Please design the line between the base port of a breaker's lift cylinder and its holding valve. That valve keeps the boom up if a hose bursts, so this line sits on the dangerous side of it: if the line fails, the boom comes down.

Both ends are cutting-ring fittings for a 20 mm outside diameter, with sockets 20 mm deep. Their mouths face each other on one axis, 330 mm apart. Port and valve are both fixed to the barrel, so nothing moves between them. The port's fitting is a banjo, held by a hollow screw, and the valve is held by four screws, so both come off. The line carries 50 l/min, with peaks of 220 bar. It lies in the open, where small stones fall. One per machine, 60 a year.

A hose would put the weakest link on the wrong side of the valve. Nothing moves between the two ends, so no flexibility is needed either. I use steel hydraulic tube, S235, cut to length.

The mouths are in line, so the pipe is straight: 330 mm between them and 20 mm in each socket, 370 mm in all. That is 40 mm more than the gap, so banjo and valve are put on its ends before they are screwed to the cylinder. The fittings set the outside at 20 mm, which leaves only the wall to choose.

With 3 mm the hoop stress at 220 bar is 22 × 20 / (2 × 3) = 73 MPa, less than a third of the yield point. That leaves something for dents and for the bite of the cutting rings. The bore is then 14 mm, and 50 l/min runs through it at 5.4 m/s, acceptable in so short a pressure line.

The model, in CadQuery:

```python
"""Lift base pipe."""

import cadquery as cq

PORT_BOSS = (36, 22)
PORT_INSET = (35, 30)
BANJO_H = 30
BANJO_REACH = 55
PIPE_SEAT = 20
PIPE_D, PIPE_WALL = 20, 3
HOLDING_VALVE = (120, 90, 60)

tube = 170
rear = 110  # outer face of the cap
valve = 590

pipe_out = tube / 2 + PORT_BOSS[1] + BANJO_H / 2
seat_x, valve_x = BANJO_REACH - PIPE_SEAT, HOLDING_VALVE[0] / 2 - PIPE_SEAT
start = rear + PORT_INSET[0] + seat_x
end = valve - valve_x

result = (
    cq.Workplane("YZ", origin=(start, 0, -pipe_out))
    .circle(PIPE_D / 2)
    .circle(PIPE_D / 2 - PIPE_WALL)
    .extrude(end - start)
)
```
